A bedside cabinet needs a panel that is both the floor of an open niche and the roof of the drawer space.

Heights are from the panel's underside. The side walls are solid wood with upright grain, 300 mm deep and 16 mm thick, with inner faces 268 mm apart. You may enter each by 5 mm. The niche ceiling is at 113.5 mm, and the niche must stay at least 90 mm high. The upper drawer's front ends 1.5 mm below you.

A plywood back, 6 mm thick and 277 mm wide, closes the drawer space only. Its rear face is flush with the walls' rear edges, and its upper edge is at 10.5 mm. It must be held firmly here, since it keeps the cabinet square against a 100 N sideways push.

The niche carries 50 N. The front edge is seen. Yearly need: 1,000.

50 N is little for this span, so stiffness of the cabinet and good joints matter more than bending. I use edge-glued acacia with the grain from wall to wall, so that it swells in depth as the walls do.

The panel is 278 x 300 x 16 mm. It enters each wall by 5 mm and leaves the niche 97.5 mm high. Two 6 mm dowels at each end locate it. Their holes lie 50 and 230 mm from the front and 7 mm above the underside, so it can't be glued in back to front or upside down.

Along the rear, a rebate 6 mm deep and 11 mm high takes the back and leaves 5 mm of wood above it. The back is therefore out of sight from the niche. Three pilot holes in the rebate take its screws. They enter a long edge, across the grain, where screws hold better than in end grain.

CAD program (CadQuery, mm):

```python
"""Shelf, drawn upside down: its underside is on z = 0 and its top on z = -16. The front edge is toward -y."""

import cadquery as cq

WIDTH = 300
DEPTH = 300
T = 16  # panels, and the fronts and backs of the drawers
HOUSING = 5  # depth of the case's rebates and housings
INSIDE = WIDTH - 2 * T
SPAN = INSIDE + 2 * HOUSING  # length of shelf and bottom
WOOD_DOWEL_D = 6  # diameter, and the drill's
SCREW_L = 20
PILOT = 2.1
DOWEL_END = 20
SHELF_DOWEL_Y, SHELF_DOWEL_Z = [-100, 80], 7  # off centre, so that the shelf goes in one way only
BACK_T, BACK_LAP = 6, 11  # plywood, and its rebate in shelf and bottom
BACK_SCREW_X = [-105, 0, 105]


def pilot_depth(through):
    return SCREW_L - through + 0.5


dowel_y = SHELF_DOWEL_Y
dowel_z = SHELF_DOWEL_Z

panel = cq.Workplane(origin=(0, 0, -T)).box(SPAN, DEPTH, T, centered=(True, True, False))

# rebate for the back
panel = panel.cut(
    cq.Workplane(origin=(0, DEPTH / 2 - BACK_T, -BACK_LAP)).box(
        SPAN, BACK_T, BACK_LAP, centered=(True, False, False)
    )
)

panel = (
    panel.copyWorkplane(cq.Workplane("XZ", origin=(0, DEPTH / 2 - BACK_T, 0)))
    .pushPoints([(x, -BACK_LAP / 2) for x in BACK_SCREW_X])
    .circle(PILOT / 2)
    .cutBlind(pilot_depth(BACK_T))
)

for s in (-1, 1):
    panel = (
        panel.copyWorkplane(cq.Workplane("YZ", origin=(s * SPAN / 2, 0, 0)))
        .pushPoints([(y, -dowel_z) for y in dowel_y])
        .circle(WOOD_DOWEL_D / 2)
        .cutBlind(-s * DOWEL_END)
    )

result = panel
```
